A truck-mounted hedge trimmer stands on a rectangular base frame. This piece closes one end of the frame and keeps its two side rails parallel and upright.

- Datum: the frame's centre, on the truck bed. The rails' outer faces lie at y = ±625.
- Each rail is a steel channel 100 high, open toward the inside, with flanges 50 wide and 6 thick.
- The rails' ends are cut at 45 degrees, from (±800, ±625) outside to (±750, ±575) inside.
- A rail pulls on its truck bolts with up to 6.7 kN, 27 mm inside its outer face. Half of that twist, about 90 N m, may reach this piece.
- Flat bed below; this piece may not stand higher than the rails.
- Outdoors, with rain and road salt.
- 120 a year.

The rails settle most of this piece: it has to meet a 100 high, open channel on a 45 degree cut. I use the same section, 100 x 50 x 6 in S235, with its web outward. Web then meets web and flange meets flange at the corner, and the rail's open end is closed.

It is 1,250 long over the web and 1,150 at the flange edges, sawn at 45 degrees at both ends. A square-cut piece would have to be notched into the rails and would leave their ends open to dirt.

Strength doesn't decide the size. The section modulus is about 33 cm3, so 90 N m gives under 3 MPa. The piece has no holes, because the truck's bolts pass through the rails. Two saw cuts finish it for welding.

The part in FreeCAD (millimetres):

```python
"""Skid end. x runs along the piece, y over its height, and z from the web's outer face into the frame.

The origin is the middle of that face: 800 from the frame's centre and 50 above the truck bed.
"""

import FreeCAD as App
import Part
from FreeCAD import Vector

SKID_W = 1250
CHANNEL_H, CHANNEL_W, CHANNEL_T = 100, 50, 6


def outline(points):
    return Part.Face(Part.makePolygon(points + points[:1]))


length = SKID_W

h, w, t = CHANNEL_H / 2, CHANNEL_W, CHANNEL_T
section = [(-h, 0), (h, 0), (h, w), (h - t, w), (h - t, t), (t - h, t), (t - h, w), (-h, w)]
channel = outline([Vector(-length / 2, y, z) for y, z in section]).extrude(Vector(length, 0, 0))

mitre = [(-length / 2, 0), (length / 2, 0), (length / 2 - w, w), (w - length / 2, w)]
channel = channel.common(outline([Vector(x, -h, z) for x, z in mitre]).extrude(Vector(0, 2 * h, 0)))

result = channel.removeSplitter()
Part.show(result)
```
